Four upright posts carry the loaded deck of a spraying robot, and each needs a foot that passes its bending into the chassis. A post is 25 mm across, with a 16 mm spigot below, and stands on a floor of only 3 mm sheet. An M8 screw, put in from below the floor, clamps the post's shoulder down on the foot. Under that floor runs the top edge of an aluminium bulkhead, 8 mm thick, its centre line 13 mm from the post's axis; it continues 39 mm outboard of the post and further inboard. When the full tank sways, each post gets about 105 N sideways along the bulkhead, 198 mm above the foot. Neighbouring units leave 20 mm either way across the bulkhead, and a cable gland's nut, 30 mm over its corners, is centred 28 mm inboard and 32 mm beyond the post on the bulkhead's side. The yearly need is 240. The robot works outdoors, but the foot sits dry inside its closed body.

105 N at 198 mm is 21 Nm, which a 3 mm floor would take by flexing. The foot therefore spreads it to the bulkhead's edge, where the metal stands upright under the load.

It is an 8 mm plate of 5052-H32, laser-cut, drilled and tumbled. A 16.3 mm hole takes the post's spigot. Two M4 screws pass through foot and floor into the bulkhead's edge, on its centre line, 32 mm apart. If the foot tips about its far corner, one screw has a lever of 16 + 22 = 38 mm and pulls with about 550 N, which an M4 bears easily.

At 20.6 mm from the post's axis, the screws' 7 mm heads clear the post by over 4 mm, so a key reaches them. The plate narrows to a short heel behind the post. Its outline keeps 6 mm round every corner point, so it reaches 16 mm one way and 19 mm the other, inside the room, and clears the gland's nut by about 1.5 mm.

The model, in CadQuery:

```python
"""Post foot. Takes a deck post's bending past the tray's thin floor, into the inner bulkhead."""

import cadquery as cq

BOTH = (1, -1)
CLEAR = {3: 3.4, 4: 4.5, 5: 5.5, 6: 6.6, 8: 9}
POSTS = [(sx * 88, sy * 154) for sy in BOTH for sx in BOTH]
FOOT_T, FOOT_R, FOOT_PITCH, FOOT_HEEL, FOOT_SPIGOT = 8, 6, 32, (8, -10), 16  # the plate under each post
BULKHEAD_T = 8
BAY_IN = 171


def symmetric(half):
    """A closed outline from its half at +x."""
    return [*half, *((-x, y) for x, y in reversed(half))]


FOOT_EARS = [(s * FOOT_PITCH / 2, BAY_IN - BULKHEAD_T / 2 - POSTS[0][1]) for s in BOTH]  # over the inner bulkhead

foot = (
    cq.Workplane("XY")
    .polyline(symmetric([FOOT_HEEL, FOOT_EARS[0]]))
    .close()
    .offset2D(FOOT_R)
    .extrude(FOOT_T)
    .faces(">Z")
    .workplane(origin=(0, 0, 0))
    .hole(FOOT_SPIGOT + 0.3)
    .pushPoints(FOOT_EARS)
    .hole(CLEAR[4])
)

result = foot
```
